- Takes the drive from one gear axle to the next in a small servo: 0.80 N·m at stall, up to about 290 rpm unloaded, greased.
- Datum: a fixed thrust face above the wheel, on its axis; depths are measured down from it.
- Driving pinion: steel, 10 teeth, module 0.4, 25°, shift +0.3, at 9.2 mm centres, teeth from 0.1 to 3.6 mm down. Ratio 3.7:1.
- Turns as one with a steel pinion on its axis, whose upper end has ten stub teeth, module 0.5, 25°, shift +0.1, thinned by 0.025 mm, 4.8 mm across and 3 mm long, starting 0.05 mm down.
- Below: another wheel's top, 3.45 mm down. Beside: a shaft that leaves 7.55 mm of radius.
- 50,000 a year.

This is a plain disc of C360 brass: bar is turned, broached for the pinion and hobbed.

The pinion's 10 teeth and the ratio call for 37 teeth. Standard centres would be 9.4 mm, so a shift of −0.77, with the pinion's +0.3, brings the pair to 9.2. The tips come to 14.9 mm, which passes the shaft by 0.1 mm.

The face is 3 mm wide, close to the most that the height allows, with 0.4 mm left over the wheel below. Stall puts 0.80 / 0.0074 = 108 N on a tooth, or 90 MPa on face times module before the tooth's form is counted. A much narrower wheel would bring brass to yield.

The hole copies the pinion's stub teeth, 0.03 mm tight across their tips. A round press fit would have to hold 0.80 N·m by friction alone. The teeth are hobbed on an arbor in this hole, so they run true to it within 0.02 mm.

The part in CadQuery (millimetres):

```python
"""Third wheel: z = 0 at its upper face, 0.05 under the thrust face, and z runs down from there."""

import math
import cadquery as cq


class Gear:
    def __init__(self, module, pressure_angle, teeth, shift, tip_d, backlash):
        self.module = module
        self.pressure_angle = pressure_angle
        self.teeth = teeth
        self.shift = shift
        self.tip_d = tip_d
        self.backlash = backlash


class Stage:
    def __init__(self, wheel, pinion, face, stub_d, pilot_d):
        self.wheel = wheel
        self.pinion = pinion
        self.face = face
        self.stub_d = stub_d
        self.pilot_d = pilot_d


WHEEL_3 = Gear(0.4, 25, 37, -0.77, 14.9, 0.02)
PINION_3 = Gear(0.5, 25, 10, 0.1, 6.1, 0.025)
STAGE_3 = Stage(WHEEL_3, PINION_3, face=3, stub_d=4.8, pilot_d=4.1)
PRESS = 0.03


def involute(angle):
    return math.tan(angle) - angle


def polar(radius, angle):
    return radius * math.cos(angle), radius * math.sin(angle)


def root_d(gear):
    return gear.module * (gear.teeth - 2.5 + 2 * gear.shift)


def half_tooth(gear, radius):
    """Half the angle that a tooth takes up at that radius."""
    pressure = math.radians(gear.pressure_angle)
    base = gear.module * gear.teeth / 2 * math.cos(pressure)
    at_pitch = (math.pi / 2 + 2 * gear.shift * math.tan(pressure) - gear.backlash / gear.module) / gear.teeth
    return at_pitch + involute(pressure) - involute(math.acos(min(1, base / radius)))


def toothed(gear, inner_d=None, outer_d=None):
    """The outline of a spur gear with a tooth on +x, between two diameters: root and tip, unless others are given."""
    inner, outer = (inner_d or root_d(gear)) / 2, (outer_d or gear.tip_d) / 2
    base = gear.module * gear.teeth / 2 * math.cos(math.radians(gear.pressure_angle))
    start = base if base > inner + 0.05 else inner
    radii = [start + (outer - start) * share for share in (0, 0.15, 0.4, 0.7, 1)]
    foot = half_tooth(gear, inner)
    pitch = 2 * math.pi / gear.teeth
    outline = cq.Workplane("XY").moveTo(*polar(inner, -foot))
    for k in range(gear.teeth):
        turn = k * pitch
        rise, fall = ([polar(r, turn + side * half_tooth(gear, r)) for r in radii] for side in (-1, 1))
        if start > inner:
            outline = outline.lineTo(*rise[0])
        outline = outline.spline(rise).threePointArc(polar(outer, turn), fall[-1]).spline(fall[::-1])
        if start > inner:
            outline = outline.lineTo(*polar(inner, turn + foot))
        outline = outline.threePointArc(polar(inner, turn + pitch / 2), polar(inner, turn + pitch - foot))
    return outline.close()


def stub_hole(stage):
    """The broached hole of a wheel: the pinion's stub teeth, a little smaller across their lands."""
    return toothed(stage.pinion, stage.pilot_d, stage.stub_d - PRESS)


stage = STAGE_3

wheel = toothed(stage.wheel).extrude(stage.face)
wheel = wheel.cut(stub_hole(stage).extrude(stage.face))

result = wheel
```
